Fitters close a small vacuum clamp by turning this nut with bare fingers, often several times a day. Datum: the nut's bearing face and thread axis.

- Thread: M5 x 0.8, on a steel bolt whose tip stands 18.4 mm above the bearing face when tight.
- It bears on a steel washer, 9 mm outside and 5.3 mm bore.
- Beside it lies a round clamp body of 35 mm radius. The body's centre is 39.5 mm from the thread axis and 14.2 mm below the bearing face. The nut must turn past it.
- The turning nut may sweep a circle of at most 24 mm.
- Torque: 0.5 to 1 N m by finger, 2 N m at most, which gives 2 kN of pull.
- Clean room air; bakes up to 150 °C, after which it may be retightened.
- 50,000 a year at low cost.

Wings for bare fingers are costly to machine and easy to cast, so the nut is die-cast in zinc. It is plated with nickel over copper, then tapped.

The wings span 21.4 mm and are 3 mm thick, with a shallow finger recess in each face. Fingers pushing about 8 mm from the axis need some 60 N each for 1 N m. The wings' outer edges curve in toward the foot and pass the clamp body with nearly 3 mm to spare; straight edges at full span would hit it. A 6 mm gap between the wings lets the bolt's tip through, and their 18.2 mm height shelters all but its last 0.2 mm.

The hub is 8 mm high, which gives ten turns of thread in the soft metal. Its 8.2 mm foot presses on the washer with 2,000 / 30.7 = 65 MPa at full load. Zinc creeps under that above 100 °C, so the permitted retightening after a bake is needed.

The model, in FreeCAD:

```python
"""Wing nut."""

import math

import FreeCAD as App
import Part
from FreeCAD import Vector

THREAD_D = 5
HUB_FOOT_D, HUB_TOP_D, HUB_H, HUB_EDGE_R = 8.2, 7, 8, 0.3
WING_SPAN, WING_GAP, WING_H, WING_T = 21.4, 6, 18.2, 3
WING_ROOT, WING_BELLY = (3, 0.3), (9, 9.3)
WING_CORNER_R, WING_EDGE_R = 0.8, 0.6
RECESS_ARC = (6.6, 9.8), (8.4, 13), (9.4, 16.5)
RECESS_X, RECESS_R, RECESS_DEPTH = 4.7, 1.2, 0.4


def arc_about(center, start, end):
    """The short arc about center from start to end."""
    radius = (start - center).Length
    middle = center + ((start + end) * 0.5 - center).normalize() * radius
    return Part.Arc(start, middle, end).toShape()


def corner_center(circle, z, r):
    """The point at height z from which a corner of radius r touches the circle from inside."""
    c = circle.Center
    return Vector(c.x + math.sqrt((circle.Radius - r) ** 2 - (z - c.z) ** 2), c.y, z)


def touch_point(circle, corner, r):
    """Where a corner of radius r meets the circle."""
    return corner + (corner - circle.Center).normalize() * r


def wing_outline(y):
    """The wing's profile, with its two top corners rounded."""
    r = WING_CORNER_R
    root = Vector(WING_ROOT[0], y, WING_ROOT[1])
    belly = Vector(WING_BELLY[0], y, WING_BELLY[1])
    tip = Vector(WING_SPAN / 2, y, WING_H)
    circle = Part.Circle(root, belly, tip)
    outer = corner_center(circle, WING_H - r, r)
    inner = Vector(WING_GAP / 2 + r, y, WING_H - r)
    touch = touch_point(circle, outer, r)
    up, left = Vector(0, 0, r), Vector(-r, 0, 0)
    return Part.Wire([
        arc_about(circle.Center, root, touch),
        arc_about(outer, touch, outer + up),
        Part.makeLine(outer + up, inner + up),
        arc_about(inner, inner + up, inner + left),
        Part.makeLine(inner + left, root),
    ])


def recess_outline(y, inset):
    """The recess's rounded profile, drawn in by inset."""
    low, belly, high = [Vector(x, y, z) for x, z in RECESS_ARC]
    circle = Part.Circle(low, belly, high)
    bottom, top = low.z + RECESS_R, high.z - RECESS_R
    low_outer = corner_center(circle, bottom, RECESS_R)
    high_outer = corner_center(circle, top, RECESS_R)
    high_inner = Vector(RECESS_X + RECESS_R, y, top)
    low_inner = Vector(RECESS_X + RECESS_R, y, bottom)

    r = RECESS_R - inset
    low_touch = touch_point(circle, low_outer, r)
    high_touch = touch_point(circle, high_outer, r)
    up, left = Vector(0, 0, r), Vector(-r, 0, 0)
    return Part.Wire([
        arc_about(circle.Center, low_touch, high_touch),
        arc_about(high_outer, high_touch, high_outer + up),
        Part.makeLine(high_outer + up, high_inner + up),
        arc_about(high_inner, high_inner + up, high_inner + left),
        Part.makeLine(high_inner + left, low_inner + left),
        arc_about(low_inner, low_inner + left, low_inner - up),
        Part.makeLine(low_inner - up, low_outer - up),
        arc_about(low_outer, low_outer - up, low_touch),
    ])


def wing_nut_casting():
    """The wing nut before its hole."""
    wing = Part.Face(wing_outline(-WING_T / 2)).extrude(Vector(0, WING_T, 0))
    rims = [e for e in wing.Edges if abs(abs(e.CenterOfMass.y) - WING_T / 2) < 1e-6]
    wing = wing.makeFillet(WING_EDGE_R, rims)

    # Finger recess in each face
    inset = RECESS_DEPTH * math.tan(math.radians(30))
    pocket = Part.makeLoft([
        recess_outline(-WING_T / 2, 0),
        recess_outline(-WING_T / 2 + RECESS_DEPTH, inset),
    ], True, True)
    wing = wing.cut(pocket).cut(pocket.mirror(Vector(0, 0, 0), Vector(0, 1, 0)))
    other_wing = wing.mirror(Vector(0, 0, 0), Vector(1, 0, 0))

    # Hub with a rounded rim
    hub = Part.makeCone(HUB_FOOT_D / 2, HUB_TOP_D / 2, HUB_H)
    rim = [e for e in hub.Edges if abs(e.CenterOfMass.z - HUB_H) < 1e-6]
    hub = hub.makeFillet(HUB_EDGE_R, rim)
    return hub.multiFuse([wing, other_wing]).removeSplitter()


result = wing_nut_casting().cut(Part.makeCylinder(THREAD_D / 2, WING_H))
Part.show(result)
```
